The front leg of a walking toy is swung by an arm on its hip axle. Design that arm; one shape must serve both sides of the robot, 60,000 a year.

Datum: hip axis, and distance outward from the robot's centre plane, in mm.
1. The axle has a shoulder at 30.5. Beyond it, up to 34.3, comes a square 5.8 across flats with corners rounded to 7.3 diameter, both measured at the shoulder; a draft of 0.6° takes 0.08 off them by its end. The square's diagonal points at the leg's bolt.
2. The leg's lever lies flat against the arm at 34.5. An M2.5 bolt joins them 33 below the hip, with its nut on the inner side.
3. The hip boss of the body ends at 30.2 and must not rub.
4. The arm swings 23°. With the leg held and the motor stalled it passes 0.66 N m, or 20 N at the bolt.
5. There must be no felt play on the square, and the arm goes on by hand.

The arm fills the 4 mm between axle shoulder and lever only where it is clamped. A hub 11.4 mm across and a bolt boss of 6.6 mm have the full thickness; between them runs a 1.6 mm web, 1.2 mm back from both faces. The hub clears the hip boss by 0.3 mm, and the thin web moulds quickly in ABS.

Both faces are alike, so the same piece fits left and right. The square stands at 45° to the arm.

Bending grows from the bolt toward the hip, and the web widens with it into a fan. About 10 mm above the bolt it is 10.6 mm wide: 20 × 10 = 200 N mm over a modulus of 30 mm³ gives 7 MPa, about the highest in the web.

The square hole is 0.06 mm smaller than the axle's square at the shoulder. This light press removes the play, which the arm would multiply fifteenfold at the bolt: 33 mm over the 2.2 mm from the middle of a flat to its end. The axle's draft lets the arm start freely, with 0.02 mm to spare, and the press takes hold over the last 2.9 mm before the shoulder. The bolt hole is 2.7 mm.

CAD program (FreeCAD, mm):

```python
"""Fan plate. The arm that works the front leg: it sits on the axle's square and swings the leg's lever by the bolt at its tip.

Drawn as on the left side: the hip axis is at the origin, and z = 0 is the inner face, 30.5 from the robot's centre plane.
Only CRANK and HIP are measured otherwise: along the body, and up from its belly.
"""

import math
import FreeCAD as App
import Part
from FreeCAD import Vector

CRANK = (35, 28.5)
HIP = (-31, 19)
CRANK_POSE = -5  # of the left pin, from straight down
ECCENTRIC = 2.2
ECCENTRIC_LEAD = 148
ROCKER_ARM, ROCKER_MID = 14, 52
LEFT_FRONT_POSE = 0
KEY_D = 7.3
KEY_FLATS = 5.8
KEY_PRESS = 0.06
FAN_T = 1.6
FAN_BOSS_H = 1.2
FAN_HUB_D = 11.4
FAN_BOSS_D = 6.6
FAN_W = FAN_T + 2 * FAN_BOSS_H
FAN_FRONT = [(-4.2, -33), (-4.8, -24), (-5.8, -15), (-8, -8), (-10.2, -1), (-8, 5.6)]
FAN_REAR = [(0, 8.5), (9, 5.5), (13.2, -3), (10.4, -13.5), (6, -22), (4.2, -33)]
LEVER_L = 33
BOLT_HOLE_D = 2.7


def polar(origin, length, angle):
    return (origin[0] + length * math.cos(math.radians(angle)), origin[1] + length * math.sin(math.radians(angle)))


def heading(a, b):
    return math.degrees(math.atan2(b[1] - a[1], b[0] - a[0]))


ROD_L = round(math.dist(CRANK, polar(HIP, ROCKER_ARM, ROCKER_MID)), 1)


def linkage(crank_angle):
    """One side's rocker pin, with the crank so far from straight down."""
    eccentric = polar(CRANK, ECCENTRIC, crank_angle - 90 + ECCENTRIC_LEAD)
    span = math.dist(HIP, eccentric)
    opening = math.degrees(math.acos((ROCKER_ARM**2 + span**2 - ROD_L**2) / (2 * ROCKER_ARM * span)))
    return polar(HIP, ROCKER_ARM, heading(HIP, eccentric) + opening)


LEFT_WRIST = linkage(CRANK_POSE)
KEY_ANGLE = round(heading(HIP, LEFT_WRIST) - LEFT_FRONT_POSE)  # of the rocker's square in the fan plate


def pin(d, start, end, at=(0, 0)):
    return Part.makeCylinder(d / 2, end - start, Vector(*at, start))


def hip_key(start, end, press=0.0, turn=0):
    """The square on the hip axle, or, smaller by the press, its hole"""
    flats = KEY_FLATS - press
    square = Part.makeBox(flats, flats, end - start, Vector(-flats / 2, -flats / 2, start))
    square.rotate(Vector(0, 0, 0), Vector(0, 0, 1), turn)
    return pin(KEY_D - press, start, end).common(square)


points = [Vector(x, y, FAN_BOSS_H) for x, y in FAN_FRONT + FAN_REAR]
outline = Part.BSplineCurve()
outline.interpolate(Points=points, InitialTangent=Vector(0, 1, 0), FinalTangent=Vector(0, -1, 0))
tip = Part.Arc(points[-1], Vector(0, -LEVER_L - FAN_REAR[-1][0], FAN_BOSS_H), points[0])
profile = Part.Face(Part.Wire([outline.toShape(), tip.toShape()]))

plate = profile.extrude(Vector(0, 0, FAN_T))
plate = plate.fuse(pin(FAN_HUB_D, 0, FAN_W))
plate = plate.fuse(pin(FAN_BOSS_D, 0, FAN_W, (0, -LEVER_L))).removeSplitter()
plate = plate.cut(hip_key(0, FAN_W, KEY_PRESS, KEY_ANGLE))
plate = plate.cut(pin(BOLT_HOLE_D, 0, FAN_W, (0, -LEVER_L)))

result = plate.removeSplitter()
Part.show(result)
```
